A crimped copper contact is pushed into a plastic connector housing and must click in and stay there for 25 years at up to 85 °C, against pulls of up to 89 N. The catch that does this sits in a round seat of 6.25 mm against a plastic shoulder with a 5.4 mm bore; measured forward from that shoulder, ridges between six clear lanes leave the first 2 mm free, and the contact's catching edge stops at 7.05 mm. The contact is a 5.3 mm rod, with a waist of 4.3 mm that runs 2.6 mm back from that edge, and 4,000,000 catches are needed a year.

The catch has to keep its spring for 25 years, in a gap of under half a millimetre round the rod. That calls for steel, so I stamp it from 0.15 mm stainless spring strip and fold it to a hexagon, one corner left open. It measures 6.3 mm over the corners, so it sits lightly sprung in its seat. Inside, 5.41 mm across the flats lets the rod pass.

The hoop is 2 mm long. From each side a tongue 1.6 mm wide runs forward and bends in by 0.5 mm. The tips end 6.8 mm from the shoulder, 0.25 mm behind the contact's edge, so they can drop in freely. They stand 4.41 mm apart and catch 0.45 mm of the edge.

Passing the rod lifts a tongue by 0.45 mm over 4.8 mm: 1.5 × 0.15 × 0.45 / 4.8² = 0.4% strain. Under full pull each carries 15 N.

The model, in CadQuery:

```python
"""Retaining ring. Six tongues catch the contact; the hoop is shut in between the housing's ridges and its staked bead."""

from math import cos, radians, sin, tan
import cadquery as cq

RING_T, RING_SIDES, RING_FLAT, RING_BEND_R, RING_HOOP_L = 0.15, 6, 2.2, 0.8, 2
TONGUE_W, TONGUE_ROOT, TONGUE_L, TONGUE_DROP = 1.6, 2.5, 2.3, 0.5
TONGUE_X = RING_HOOP_L + TONGUE_ROOT
RING = (RING_T, RING_SIDES, RING_FLAT, RING_BEND_R, RING_HOOP_L, TONGUE_W, [(0, 0), (TONGUE_X, 0), (TONGUE_X + TONGUE_L, -TONGUE_DROP)])


def apothem(sides, flat, bend_r):
    return bend_r + flat / 2 / tan(radians(180 / sides))


def rounded_prism(sides, flat, corner_r, length):
    """A prism along x with a flat side towards +y; flat: the straight length between its round corners."""
    return (
        cq.Workplane("YZ")
        .transformed(rotate=(0, 0, 180 / sides))
        .polygon(sides, flat / sin(radians(180 / sides)))
        .offset2D(corner_r)
        .extrude(length)
    )


def leafed_hoop(t, sides, flat, bend_r, length, leaf_w, leaf):
    """A strip folded to a polygon, with one corner left open. leaf: its inner face as (x, rise from the side)."""
    inner = apothem(sides, flat, bend_r)
    one_leaf = (
        cq.Workplane("XY")
        .polyline([(x, inner + rise) for x, rise in leaf] + [(x, inner + rise + t) for x, rise in leaf[::-1]])
        .close()
        .extrude(leaf_w / 2, both=True)
    )
    y, z = inner - bend_r, flat / 2
    edges = [((bend_r + 1) * cos(radians(angle)), (bend_r + 1) * sin(radians(angle))) for angle in (0, 360 / sides)]
    open_corner = (
        cq.Workplane("YZ")
        .polyline([(y, z)] + [(y + dy, z + dz) for dy, dz in edges])
        .close()
        .extrude(length)
    )
    hoop = (
        rounded_prism(sides, flat, bend_r + t, length)
        .cut(rounded_prism(sides, flat, bend_r, length))
        .cut(open_corner)
    )
    for i in range(sides):
        hoop = hoop.union(one_leaf.rotate((0, 0, 0), (1, 0, 0), 360 / sides * i))
    return hoop


result = leafed_hoop(*RING)
```
